Each wheel axle of a pipe crawler runs in a housing that screws into the hull from outside, complete with bearings and seal. That housing is your part. Distances are outward from the hull's side face.

The wall is 5.5 mm thick, threaded M30 × 1, with a 30.8 mm counterbore 2 mm deep for a 28 × 1.5 O-ring. The 10 mm axle has a gear's boss at -5.5 and a shoulder to 12 mm at 11.7; two 26 × 8 mm bearings sit between. A 28 × 7 mm shaft seal runs on the 12 mm land, which ends at 19.3. The wheel turns round all this: its 38 mm bore starts at 7 mm, and its disc closes it at 19.5.

At stall the inner bearing takes about 700 N sideways. The water is sewage, 10 m deep. Plan for 1,200 a year.

The gap of 11.7 + 5.5 = 17.2 mm holds two 8 mm bearings with 1.2 mm to spare, exactly a bore circlip's thickness. So I run one plain 26 mm bore over both and put the circlip between the outer rings. Gear and axle shoulder trap the bearings against it, and the shaft is located both ways.

It is turned from 303 bar, mostly in one clamping, so that bearing and seal seats run true to each other. Stall load on the bore is only 700 / (26 × 8) = 3.4 MPa.

The thread fills the wall's inner 3.5 mm. Behind it a 28.4 mm neck takes the O-ring, leaving 1.2 mm in the counterbore for the 1.5 mm cord, a 20% squeeze. A 36 mm flange, 4 mm thick, stops on the hull. Its spanner flats start 1 mm up, so a full rim covers the O-ring.

Outside, a 31.4 mm barrel leaves 1.7 mm round the seal and 3.3 mm to the turning wheel. It ends at 18.9 mm, 0.6 mm from the disc.

The part in FreeCAD (millimetres):

```python
"""Bearing carrier. z runs outward from the crawler's centre plane; the hull's side face lies at z = 30."""

import FreeCAD as App
import Part
from FreeCAD import Vector

GROOVE_W = 2
AXLE_BEARING_OD, AXLE_BEARING_W = 26, 8  # 6000
BORE_CLIP_GROOVE_D = 27.2
BORE_CLIP_SLOT = 1.3
BODY_HALF = 30
GALLERY_HALF = 24.5
PORT_THREAD = 30
CARRIER_FLANGE_D, CARRIER_FLANGE_T, CARRIER_FLATS, CARRIER_RIM, CARRIER_D = 36, 4, 32, 1, 31.4
RELIEF = 1.6  # a fine thread's relief lies this much under its diameter
INNER_BEARING_Y = GALLERY_HALF
BORE_CLIP_Y = INNER_BEARING_Y + AXLE_BEARING_W  # the circlip lies between the two outer rings
SEAL_Y = 41.9
SEAL_OD = 28
CARRIER_END_Y = 48.9


def lathe_section(*corners):
    """The half section of a turned piece, from corners (diameter, z) or (diameter, z, size), where size is a chamfer."""
    ends = [Vector(c[0] / 2, 0, c[1]) for c in corners]
    points = []
    for i, corner in enumerate(corners):
        p = ends[i]
        if len(corner) > 2:
            for q in (ends[i - 1], ends[(i + 1) % len(ends)]):
                points.append(p + (q - p).normalize() * corner[2])
        else:
            points.append(p)
    return Part.Face(Part.makePolygon(points + points[:1]))


relief, thread_end, flange_end, groove_end = PORT_THREAD - RELIEF, BODY_HALF - GROOVE_W, BODY_HALF + CARRIER_FLANGE_T, BORE_CLIP_Y + BORE_CLIP_SLOT
carrier = lathe_section(
    (AXLE_BEARING_OD, GALLERY_HALF, 0.3), (PORT_THREAD, GALLERY_HALF, 0.6), (PORT_THREAD, thread_end), (relief, thread_end), (relief, BODY_HALF),
    (CARRIER_FLANGE_D, BODY_HALF, 0.3), (CARRIER_FLANGE_D, flange_end, 0.5), (CARRIER_D, flange_end), (CARRIER_D, CARRIER_END_Y, 0.4),
    (SEAL_OD, CARRIER_END_Y, 0.4), (SEAL_OD, SEAL_Y), (AXLE_BEARING_OD, SEAL_Y, 0.3), (AXLE_BEARING_OD, groove_end), (BORE_CLIP_GROOVE_D, groove_end),
    (BORE_CLIP_GROOVE_D, BORE_CLIP_Y), (AXLE_BEARING_OD, BORE_CLIP_Y)).revolve(Vector(0, 0, 0), Vector(0, 0, 1), 360)

# spanner flats; a rim stays over the O-ring
flat = Part.makeBox(CARRIER_FLANGE_T, CARRIER_FLANGE_D, CARRIER_FLANGE_T,
                    Vector(CARRIER_FLATS / 2, -CARRIER_FLANGE_D / 2, BODY_HALF + CARRIER_RIM))
for angle in (0, 180):
    carrier = carrier.cut(flat.rotated(Vector(0, 0, 0), Vector(0, 0, 1), angle))

result = carrier
Part.show(result)
```
